The thigh bone of a walking robot, 1,000 a year. Datum: hip centre, x forward, y sideways, z up, in mm.

- Top: hangs under a plate at z −174.5, between lugs 7 thick whose inner faces are 49 apart. Bolts at x −41 and 57, z −184.5, from both sides. A cable comes down at x 0.
- Knee drive: axis along y at x 8, z −242. Body 125 across, nose 105 across from y 16 to 24.5, six M5 on a 116 circle. The body extends toward −y.
- Knee: axis at x −30, z −385, in two needle bearings 42 × 17.
- A link at y 42.5 runs parallel to the line from drive to knee and pushes or pulls with up to 17.8 kN.
- Two M3 cover screws at the back, y ±12, z −196.
- Indoors, with shocks from walking.

The link's force runs in a loop: out of the drive, down the link, into the knee and back up through this frame. I want the drive's seat and both knee bores in one piece, so I mill it from 7075 plate, then tumble and anodise it.

Between the two hubs the frame thins to 30 mm and splits into two struts round a window. The rear one lies nearly on the line between the axes and takes most of the force, so it is about 33 mm wide. If it worked alone, 17.8 kN would give 18 MPa, and the link's 42.5 mm offset about 150 MPa of bending, far below the alloy's yield.

The drive sits in a pocket with a 4.5 mm rim, against a wall 8.5 mm thick. The knee hub keeps the full 49 mm width, which sets the two bearings well apart, with 5 mm of metal round them. At the top, reamed 8 mm holes take fitted bolts, and an 18 mm notch lets the cable in.

CAD program (CadQuery, mm):

```python
"""Thigh frame."""

import math
import cadquery as cq

THIGH = 385
KNEE_BACK = 30  # the knee lies behind the line from hip to ankle

LEAD_IN = 0.4
KNEE_BEARING = (25, 30, 42, 17)
NIP = 0.2


def wrap(plane, *wheels):
    """The outline that a band takes round circles (u, v, radius), anticlockwise; a negative radius is a hollow."""
    spans = []
    for (u0, v0, r0), (u1, v1, r1) in zip(wheels, wheels[1:] + wheels[:1]):
        spans.append(math.atan2(v1 - v0, u1 - u0) - math.acos((r0 - r1) / math.hypot(u1 - u0, v1 - v0)))
    outline = plane
    for k, (u, v, r) in enumerate(wheels):
        start, sweep = spans[k - 1], math.copysign((math.copysign(1, r) * (spans[k] - spans[k - 1])) % math.tau, r)
        on = [(u + r * math.cos(start + sweep * f), v + r * math.sin(start + sweep * f)) for f in (0, 0.5, 1)]
        outline = outline.lineTo(*on[0]) if k else outline.moveTo(*on[0])
        outline = outline.threePointArc(on[1], on[2])
    return outline.close()


def figure(plane, *corners):
    """A polygon of rounded corners (u, v, radius)."""
    points = [cq.Vector(u, v, 0) for u, v, _ in corners]
    outline = plane
    for k, (_, _, radius) in enumerate(corners):
        here = points[k]
        a = (points[k - 1] - here).normalized()
        b = (points[(k + 1) % len(points)] - here).normalized()
        half = math.acos(a.dot(b)) / 2
        start = here + a * (radius / math.tan(half))
        middle = here + (a + b).normalized() * (radius / math.sin(half) - radius)
        end = here + b * (radius / math.tan(half))
        outline = outline.lineTo(start.x, start.y) if k else outline.moveTo(start.x, start.y)
        outline = outline.threePointArc((middle.x, middle.y), (end.x, end.y))
    return outline.close()


def across(y):
    """The plane at y from which outlines (x, z) are extruded towards -Y."""
    return cq.Workplane("XZ", origin=(0, y, 0))


def bore(mouth, diameter, depth):
    """A seat along +Y with a lead-in at the mouth."""
    r = diameter / 2
    return (
        cq.Workplane("XY", origin=mouth)
        .polyline([(0, 0), (r + LEAD_IN, 0), (r, LEAD_IN), (r, depth), (0, depth)])
        .close()
        .revolve(360, (0, 0), (0, 1))
    )


def seat_of(outside):
    """The bore in aluminium that still grips a steel ring of this size when it is 60 K warmer."""
    return round(outside - 0.015 - 0.0007 * outside, 2)


# the knee drive
SIZE, NOSE, NOSE_Z, SEAT_Z = 125, 105, -1.5, -10
MOUNT_COUNT, MOUNT_CIRCLE, MOUNT_UNDER = 6, 116, 3.4
MOUNT_CLEAR, MOUNT_SINK = 5.5, 9.2

KNEE_DRIVE = (8, -242)  # x and z on the thigh
CRANK_Y = 26
THIGH_TOP, THIGH_HALF = -164.5 - 10, CRANK_Y + NOSE_Z
WEB_HALF = 15
LUG_X, LUG_T = (-41, 57), 7
THIGH_MOUNTS = [(-12, -196), (12, -196)]
MOUNT_FACE = -59.5
FITTED = (8, 12)  # shoulder screws as fitted bolts, in reamed holes through both parts: diameter and length of the shoulder
FITTED_THREAD, FITTED_PITCH, FITTED_DEPTH = 6, 1, 12

(x, z), r, knee = KNEE_DRIVE, SIZE / 2 + 5, (-KNEE_BACK, -THIGH)

frame = wrap(
    across(THIGH_HALF), (x + r - 13, THIGH_TOP - 4, 4), (x - r + 4, THIGH_TOP - 4, 4), (x, z, r)
).extrude(2 * THIGH_HALF)
knee_boss = across(THIGH_HALF).moveTo(*knee).circle(26).extrude(2 * THIGH_HALF)
web = wrap(
    across(WEB_HALF),
    (x, z, r), (-40, -301, -8), (-112, -312, -80), (*knee, 26), (18, -450, -36), (62, -426, 12), (89, -277, -20),
).extrude(2 * WEB_HALF)
window = figure(
    across(WEB_HALF),
    (58, -306, 7), (64, -412, 5), (26, -402, 7), (6, -398, 5), (0, -319, 12), (28, -316, 30),
).extrude(2 * WEB_HALF)
frame = frame.union(knee_boss).union(web).cut(window)

# room for the drive, and a slot up to the top
seat_y = CRANK_Y + SEAT_Z
frame = frame.cut(across(seat_y).moveTo(x, z).circle(SIZE / 2 + 0.5).extrude(seat_y + THIGH_HALF))
frame = frame.cut(across(10).moveTo(0, (z + THIGH_TOP) / 2).rect(18, THIGH_TOP - z).extrude(10 + THIGH_HALF))

# bore and sunk screw holes for the drive's housing
frame = frame.cut(bore((x, seat_y, z), NOSE, -SEAT_Z))
mount_screws = (
    cq.Workplane("XZ", origin=(x, CRANK_Y, z))
    .polarArray(MOUNT_CIRCLE / 2, 0, 360, MOUNT_COUNT)
    .circle(MOUNT_SINK / 2)
    .extrude(-SEAT_Z - MOUNT_UNDER)
    .polarArray(MOUNT_CIRCLE / 2, 0, 360, MOUNT_COUNT)
    .circle(MOUNT_CLEAR / 2)
    .extrude(-SEAT_Z)
)
frame = frame.cut(mount_screws)

# knee bearings
bearing_seat = bore((knee[0], -THIGH_HALF, knee[1]), seat_of(KNEE_BEARING[2]), KNEE_BEARING[3] + NIP)
frame = frame.cut(bearing_seat).cut(bearing_seat.mirror("XZ"))
frame = frame.cut(across(THIGH_HALF).moveTo(*knee).circle((KNEE_BEARING[2] - 5) / 2).extrude(2 * THIGH_HALF))

# The reamed and tapped holes for fitted bolts. The shoulder stays off the floor, so the head clamps.
lugs = [(u, THIGH_TOP - 10) for u in LUG_X]
reamed = FITTED[1] + 1 - LUG_T
fitted_holes = (
    across(THIGH_HALF)
    .pushPoints(lugs)
    .circle(FITTED[0] / 2)
    .extrude(reamed)
    .pushPoints(lugs)
    .circle(FITTED_THREAD / 2)
    .extrude(reamed + FITTED_DEPTH)
    .pushPoints(lugs)
    .circle((FITTED_THREAD - FITTED_PITCH) / 2)
    .extrude(reamed + FITTED_DEPTH + 2 * FITTED_PITCH)
)
frame = frame.cut(fitted_holes).cut(fitted_holes.mirror("XZ"))

# blind M3 threads, with the core hole two pitches deeper
mount_threads = (
    cq.Workplane("YZ", origin=(MOUNT_FACE, 0, 0))
    .pushPoints(THIGH_MOUNTS)
    .circle(3 / 2)
    .extrude(7)
    .pushPoints(THIGH_MOUNTS)
    .circle((3 - 0.5) / 2)
    .extrude(7 + 2 * 0.5)
)
frame = frame.cut(mount_threads)

result = frame
```
